An aluminium centrifuge rotor needs a centre that fits its motor shaft at any angle, comes off with one hex key and takes a quarter-turn cover. Heights are from the upper face of the rotor's web, which is 7 mm thick with a 28 mm bore: the shaft's 30° cone is 16 mm across at -21 mm and 9.1 mm at -8 mm, and ends in an M6 stud up to 8 mm; a captive nut, 15.6 mm across with a 4 mm collar at its foot, pulls with 3.3 kN and must rise 6 mm before it jacks the rotor off; the cover's knob has a 28 mm bore with three 3 mm pins, which reach in to 12.5 mm radius and lock at 19.8 mm, pushed upward by a seal. It runs at 15,060 rpm, transmits 0.32 N m, is autoclaved at 121 °C, and is needed 3,000 times a year.

Three fits have to share one axis: shaft, rotor and cover. I turn the hub from 303 bar, which cuts well and stands the autoclave, with cone, seat and flange cut in one chucking.

The cone drives by friction, so no key has to be lined up. It carries 0.1 x 3,300 x 0.006 / sin 15° = 7.7 N m, far above 0.32. The rotor's seat is 0.025 mm oversize for centring, and an M25 x 1.5 lock nut clamps the web against the 34 mm flange.

A 16 mm well takes the captive nut, which presses on its floor with about 3,300 / 141 = 23 MPa. A groove holds a snap ring 10 mm above the floor: 4 mm for the nut's collar and 6 mm for its free rise.

Three spiral grooves of 30 mm lead draw the cover down. They run out into a 24 mm neck, where the tool comes free. Each has a side pocket at 92° with a 0.3 mm hump, which the seal's push holds the pin behind; a 15° ramp lets it out again.

The part in FreeCAD (millimetres):

```python
"""Hub. Its z = 0 lies 12 mm above the upper face of the rotor's web."""

import math

import FreeCAD as App
import Part
from FreeCAD import Vector


def tan(angle):
    return math.tan(math.radians(angle))


HUB_D = 28
WEB_TOP = -12
WEB_BOTTOM = -19
HUB_FOOT, HUB_TOP, HUB_NECK, HUB_FLANGE, COLLAR_FOOT, HUB_WELL = -33, 13, 24, (34, 3), 3, 16
PRESS, HUB_THREAD, HUB_NUT = 0.025, (25, 1.5), (38, 7)  # a light fit centres the rotor, a KM5 nut clamps it to the flange
CONE_D = 16
CONE_TIP = 8
CONE_L = 15
STARTS, LEAD, GROOVE_W, POCKET_ANGLE, PIN_Z, HUMP_H, HUMP_ANGLE = 3, 30, 4, 92, 7.8, 0.3, 15  # quarter-turn lock
PILOT_PLAY = 0.04  # of the cover's knob on the hub
NUT_FLANGE = 4
NUT_FLOAT = 6
SNAP_WIRE = 1.6
AXIS = Vector(0, 0, 1)


def outline(*corners):
    """A closed wire through corners (radius, height) in the XZ plane."""
    points = [Vector(x, 0, z) for x, z in corners]
    return Part.makePolygon(points + points[:1])


def box(x0, z0, x1, z1):
    return outline((x0, z0), (x1, z0), (x1, z1), (x0, z1))


def turned(*corners):
    """A section (radius, height) turned about z."""
    return Part.Face(outline(*corners)).revolve(Vector(0, 0, 0), AXIS, 360)


def ring(outer, inner, z0, z1):
    return turned((inner / 2, z0), (outer / 2, z0), (outer / 2, z1), (inner / 2, z1))


COLLAR_R, SEAT_R, FLANGE_TOP = (HUB_D - PILOT_PLAY) / 2, (HUB_D + PRESS) / 2, WEB_TOP + HUB_FLANGE[1]
THREAD_R, THREAD_END, RELIEF = HUB_THREAD[0] / 2, WEB_BOTTOM - HUB_NUT[1] - 2, (22.6, WEB_BOTTOM + 2, WEB_BOTTOM - 0.5)
HUB_UPPER = [(COLLAR_R - 0.5, HUB_TOP), (COLLAR_R, HUB_TOP - 0.5), (COLLAR_R, FLANGE_TOP), (HUB_FLANGE[0] / 2, FLANGE_TOP)]
HUB_LOWER = [(11, HUB_FOOT), (11, THREAD_END - 1.5), (THREAD_R, THREAD_END), (THREAD_R, RELIEF[1]), (SEAT_R - 0.3, RELIEF[1]), (SEAT_R, RELIEF[1] + 0.8), (SEAT_R, WEB_TOP), (HUB_FLANGE[0] / 2, WEB_TOP)]
HUB_CONE = [(CONE_D / 2, HUB_FOOT), (CONE_TIP / 2, HUB_FOOT + CONE_L)]
SNAP_Z = WEB_TOP + NUT_FLANGE + NUT_FLOAT + SNAP_WIRE / 2
SNAP_GROOVE = (HUB_WELL + SNAP_WIRE, SNAP_Z + SNAP_WIRE / 2 - 1.85, SNAP_Z + SNAP_WIRE / 2)
GROOVE_ROOT, POCKET_ROOT, LID_PIN = HUB_NECK / 2 + 0.1, 10.5, (3, 10)
POCKET_Z = PIN_Z + (LID_PIN[0] - GROOVE_W) / 2
POCKET = [(4, POCKET_Z - HUMP_H), (HUMP_H / tan(HUMP_ANGLE), POCKET_Z - HUMP_H), (0, POCKET_Z)]  # out of the groove, under the hump and up the ramp; its end stops the lid


def around(centre, angle, radius=GROOVE_W / 2):
    """A point on the pocket's floor, at an angle and radius from centre (y, z)."""
    a = math.radians(angle)
    return Vector(POCKET_ROOT, centre[0] + radius * math.cos(a), centre[1] + radius * math.sin(a))


low = COLLAR_FOOT - GROOVE_W
# crosses the hub's top at 0 degrees
helix = Part.makeHelix(LEAD, HUB_TOP - low + GROOVE_W, GROOVE_ROOT)
helix.translate(Vector(0, 0, low))
section = box(GROOVE_ROOT, low - GROOVE_W / 2, COLLAR_R + 1, low + GROOVE_W / 2)
groove = helix.makePipeShell([section], True, True)

start, bend, end = POCKET
inner = around(bend, 90 - HUMP_ANGLE / 2, GROOVE_W / 2 / math.cos(math.radians(HUMP_ANGLE / 2)))
edges = [
    Part.Arc(around(start, -90), around(start, 0), around(start, 90)),
    Part.LineSegment(around(start, 90), inner),
    Part.LineSegment(inner, around(end, 90 - HUMP_ANGLE)),
    Part.Arc(around(end, 90 - HUMP_ANGLE), around(end, 180 - HUMP_ANGLE), around(end, 270 - HUMP_ANGLE)),
    Part.LineSegment(around(end, 270 - HUMP_ANGLE), around(bend, 270 - HUMP_ANGLE)),
    Part.Arc(around(bend, 270 - HUMP_ANGLE), around(bend, 270 - HUMP_ANGLE / 2), around(bend, 270)),
    Part.LineSegment(around(bend, 270), around(start, -90)),
]
pocket = Part.Face(Part.Wire([e.toShape() for e in edges])).extrude(Vector(5, 0, 0))

hub = turned(*HUB_UPPER, *HUB_LOWER[::-1], *HUB_CONE, (CONE_TIP / 2, WEB_TOP), (HUB_WELL / 2, WEB_TOP), (HUB_WELL / 2, HUB_TOP))  # M25 x 1.5
for cutter in (ring(HUB_D + 1, HUB_NECK, FLANGE_TOP, COLLAR_FOOT), ring(HUB_D, *RELIEF), ring(SNAP_GROOVE[0], 0, *SNAP_GROOVE[1:])):
    hub = hub.cut(cutter)
hub = hub.removeSplitter()
for i in range(STARTS):
    hub = hub.cut(groove.rotated(Vector(0, 0, 0), AXIS, 360 * i / STARTS - 360 * (HUB_TOP - low) / LEAD))
for i in range(STARTS):
    hub = hub.cut(pocket.rotated(Vector(0, 0, 0), AXIS, 360 * i / STARTS - POCKET_ANGLE))

result = hub.removeSplitter()
Part.show(result)
```
